In each finger of a prosthetic hand a small block forms the middle joint and carries the plastic fingertip. From the joint's axis, with x toward the tip and z toward the back of the finger, it turns about 98 degrees on a 3 mm pin in a fork 8.2 mm wide; a link 1.5 mm thick pulls it by a 2 mm pin, 6 mm long, at x 3, z -6.6, with a lever of 5.6 mm when the finger is straight and 3.2 mm when it is shut. The fingertip's flat end lies at x 5.8, is 12.6 mm wide and reaches from z 5.6 to -9.6, and is held by a 2 mm cross pin at x 9.2, z -5; up to 15 N presses on it at x 18.4, and 240 blocks are needed a year.

Fifteen newtons at 18.4 mm ask most of the link when the finger is shut: 15 x 18.4 / 3.2 = 86 N. That is modest, but it acts on 2 mm pins in a block only a few millimetres thick, and plastic would wear oval there. So I mill it from 6061 and anodise it black.

The width is 7.6 mm, which leaves 0.3 mm each side in the fork. Round the joint pin the hub has a radius of 4.4 mm, and round the link's pin 2.5 mm.

A 1.8 mm slot, cut with a saw, takes the link in the middle, so its pull doesn't twist the joint. The link's pin stops on a shoulder when it is centred.

In front a tenon 6.9 mm long reaches 6.6 mm into the fingertip, whose flat end stands 0.3 mm off the block's face. So the cross pin does more than keep the tip on: the pinch rocks the tip about it until the upper edge of the tip's hollow meets the tenon's root, with a lever of 8.3 mm. That makes 15 x 9.2 / 8.3 = 17 N at the root and about 27 N on the pin, or 27 / (2 x 2 x 2.1) = 3.2 MPa where it bears in the tip's two walls, which the plastic stands. Outline, holes and slot are cut in one set-up, which keeps the three pins true to each other.

The part in CadQuery (millimetres):

```python
"""Tongue. Swings in the first segment's fork and carries the fingertip on its tenon; the coupling link's eye lies in its slot."""

import math
import cadquery as cq

PRESS = 0.02  # a reamed hole is so much under its pin
JOINT_PIN = 3
LINK_PIN = 2
KNOCK_OUT = 1.2  # the hole behind a pin that stops on a shoulder
LEAD_IN = 0.3
LUG_W = 7.6
EYE_AT, TIP_PIN_AT = (3, -6.6), (9.2, -5)  # from the middle joint
LINK_SLOT = 1.8
SHORT_PIN = 6
TONGUE_R, TONGUE_TOP, TIP_FACE = 4.4, 5.2, 5.8
EYE_SAW = [(0.3, -11.3), (-3, -10.7)]  # centres of the slitting saw
TENON = [(TIP_FACE - 0.3, 2.4), (12.4, -1.2), (12.4, -6.6), (TIP_FACE - 0.3, -8.5)]
EYE_R = 2.5
SAW_R = 8
MILL_R = 1.6  # inside corners


def side(wide):
    """The side view's plane, x along and z up, from which a width is extruded toward -y."""
    return cq.Workplane("XZ", origin=(0, wide / 2, 0))


def rounded(corners, wide):
    """A plate through corners (x, z) or (x, z, radius)."""
    plate = side(wide).polyline([c[:2] for c in corners]).close().extrude(wide)
    for x, z, r in (c for c in corners if len(c) > 2):
        plate = plate.edges(cq.selectors.NearestToPointSelector((x, 0, z))).fillet(r)
    return plate


def belt(circles, wide):
    """A plate with its outline drawn tight round circles (x, z, radius) that are listed anticlockwise."""
    spans = []
    for (x0, y0, r0), (x1, y1, r1) in zip(circles, circles[1:] + circles[:1]):
        way = math.atan2(y1 - y0, x1 - x0) - math.acos((r0 - r1) / math.hypot(x1 - x0, y1 - y0))
        c, s = math.cos(way), math.sin(way)
        spans.append((way, (x0 + r0 * c, y0 + r0 * s), (x1 + r1 * c, y1 + r1 * s)))
    outline = side(wide).moveTo(*spans[-1][2])
    for (x, y, r), (before, _, _), (after, end, onward) in zip(circles, spans[-1:] + spans[:-1], spans):
        middle = before + (after - before) % math.tau / 2
        outline = outline.threePointArc((x + r * math.cos(middle), y + r * math.sin(middle)), end).lineTo(*onward)
    return outline.close().extrude(wide)


def pin_seat(x, z, wide, length=SHORT_PIN):
    """A press fit from +y with a lead-in, in which a link's pin stops on a shoulder when it is centred."""
    d, shoulder = LINK_PIN - PRESS, -length / 2
    corners = [
        (0, -wide),
        (KNOCK_OUT / 2, -wide),
        (KNOCK_OUT / 2, shoulder - 0.3 * (d - KNOCK_OUT)),
        (d / 2, shoulder),
        (d / 2, wide / 2 - LEAD_IN),
        (d / 2 + LEAD_IN, wide / 2),
        (0, wide / 2),
    ]
    return cq.Workplane("XY", origin=(x, 0, z)).polyline(corners).close().revolve(360, (0, 0, 0), (0, 1, 0))


(face, top), nose, chin, (_, bottom) = TENON
hub = belt([(0, 0, TONGUE_R), (*EYE_AT, EYE_R)], LUG_W)
block = rounded(
    [
        (-3.4, 2),
        (-1.8, TONGUE_TOP, 0.5),
        (face, TONGUE_TOP),
        (face, top, MILL_R),
        (*nose, 1),
        (*chin, 1),
        (face, bottom),
        (EYE_AT[0] + 0.5, EYE_AT[1] - EYE_R + 0.06),
    ],
    LUG_W,
)

tongue = hub.union(block).cut(belt([(*centre, SAW_R) for centre in EYE_SAW], LINK_SLOT))
for x, z, d in ((0, 0, JOINT_PIN), (*TIP_PIN_AT, LINK_PIN - PRESS)):
    mouth = cq.Workplane("ZX", origin=(x, LUG_W / 2, z))
    tongue = tongue.copyWorkplane(mouth).pushPoints([(0, 0)]).cskHole(d, d + 2 * LEAD_IN, 90)
tongue = tongue.cut(pin_seat(*EYE_AT, LUG_W))

result = tongue
```
